- End piece of a flat tie bar that makes two rocking levers of a forging manipulator swing together.
- Datum: axis of the lever's pin, 50 mm in diameter.
- Lever: a fork, 52 mm wide inside.
- Bearings: two bronze bushes, 60 mm outside, pressed in from both faces. Each is 18 mm long, with a flange 80 mm across and 6 mm thick. About 1 mm of play is wanted on each side in the fork.
- Bar: 25.4 × 101.6 mm, its end 110 mm from the pin axis, in line with the fork's middle.
- Load: 22 kN, pull or push, with hammer shocks; slow swinging through 60°.
- Scale and dust; greased by hand.
- 80 pieces a year.

The fork sets the thickness: 52 mm less two flanges and the play leaves 38.1 mm, a stock plate. The two bushes then leave a 2 mm gap in the middle of the bore. I use that gap as the grease channel, fed by an M6 nipple hole from the rounded end, opposite the bar.

Round the 60 mm bore the eye has a radius of 60, so 30 mm of steel on each side. Under 22 kN that is 22,000 / (2 × 30 × 38.1) = 10 MPa, which leaves plenty for shock. From there the flanks run straight to the bar's full 101.6 mm, and the weld sits 110 mm from the pin axis.

The blank is cut from S355 plate. It is bored only after welding to the bar, because the distance between the two pins has to be right.

The part in OpenSCAD (millimetres):

```openscad
// Tie eye.

$fn = 192;

T38 = 38.1;
PITCH = 1;  // M6
PIN_D = 50;
BUSH_WALL = 5;
SEAT = PIN_D + 2 * BUSH_WALL;
TIE_H = 101.6;
TIE_EYE = 110;
TIE_EYE_R = 60;
eps = 0.1;

// A blind tapped hole down from z = 0, with the rest of its tap drill.
module tapped(d, depth, drilled) {
    core = d - PITCH;
    rotate_extrude()
        polygon([
            [0, -drilled - 0.3 * core],
            [core / 2, -drilled],
            [core / 2, -depth],
            [d / 2, -depth],
            [d / 2, eps],
            [0, eps]
        ]);
}

module grease_way(depth) {
    tapped(6, 8, depth);
}

module tie_eye() {
    difference() {
        linear_extrude(T38)
            hull() {
                circle(TIE_EYE_R);
                polygon([[0, 0], [TIE_EYE, -TIE_H / 2], [TIE_EYE, TIE_H / 2]]);
            }
        translate([0, 0, -eps])
            cylinder(h = T38 + 2 * eps, d = SEAT);
        // it feeds between the two bushes
        translate([-TIE_EYE_R, 0, T38 / 2])
            rotate([0, -90, 0])
                grease_way(TIE_EYE_R);
    }
}

tie_eye();
```
